The waving sleeve of our mannequin collapses at the shoulder, because there is only a bare metal hub inside. Fill it out so that it looks like a shoulder.

The hub is a 35 mm square bar. Measured along the arm from the shoulder axis, it reaches 20 mm up and 62 mm down. The sleeve's head is about 97 mm from front to back at the axis and closes 69 mm above it. The filler moves with the arm through 74 degrees, some 30 times a minute, under thin coated cloth. It goes on last, when the hub is already fixed to its shaft, and has to come off by hand when the hub needs attention. It gets damp. One per figure, 400 a year.

The pad needs shape but no strength, and it must not wear the cloth or soak up water. Closed-cell foam sheet, 20 mm thick and cut to outline, does that without a mould.

Because the hub is already in place, the pad is a horseshoe. Its slot is 34 mm wide for the 35 mm hub, so the foam grips by itself and needs no glue or screw, and it pulls off by hand.

The closed end rests on the top of the hub and adds 38 mm above it, ending 58 mm above the axis, inside the 69 mm of the sleeve. The outline widens downward from a 34 mm to a 46 mm radius, as a shoulder does, to 92 mm from front to back. The legs stop 32 mm below the axis.

CAD program (build123d, mm):

```python
"""Shoulder pad. A foam horseshoe round the hub, which fills the head of the sleeve. The origin is on the shoulder axis and X runs down the arm."""

import math
from build123d import *

HUB_W = 35
HUB_BACK = 20
HUB_FRONT = 62
CAP_PAD, CAP_PAD_AT, CAP_PAD_END, CAP_PAD_T = (46, 34, 40), (16, -2), 32, 20  # two radii and their distance


def link_outline(big, small, centres):
    """Two circles on the X axis and their tangents."""
    touch = Vector(1, 0).rotate(Axis.Z, math.degrees(math.acos((big - small) / centres)))
    a, b = touch * big, Vector(centres, 0) + touch * small
    with BuildSketch() as sketch:
        with BuildLine():
            ThreePointArc((b.X, -b.Y), (centres + small, 0), b)
            Line(b, a)
            ThreePointArc(a, (-big, 0), (a.X, -a.Y))
            Line((a.X, -a.Y), (b.X, -b.Y))
        make_face()
    return sketch.sketch


outline = link_outline(*CAP_PAD)
with BuildPart() as part:
    with BuildSketch():
        with Locations(CAP_PAD_AT):
            add(outline, rotation=180)
        split(bisect_by=Plane.YZ.offset(CAP_PAD_END), keep=Keep.BOTTOM)
        with Locations((-HUB_BACK, 0)):
            Rectangle(HUB_BACK + HUB_FRONT, HUB_W - 1, align=(Align.MIN, Align.CENTER), mode=Mode.SUBTRACT)
    extrude(amount=CAP_PAD_T)

result = part.part
```
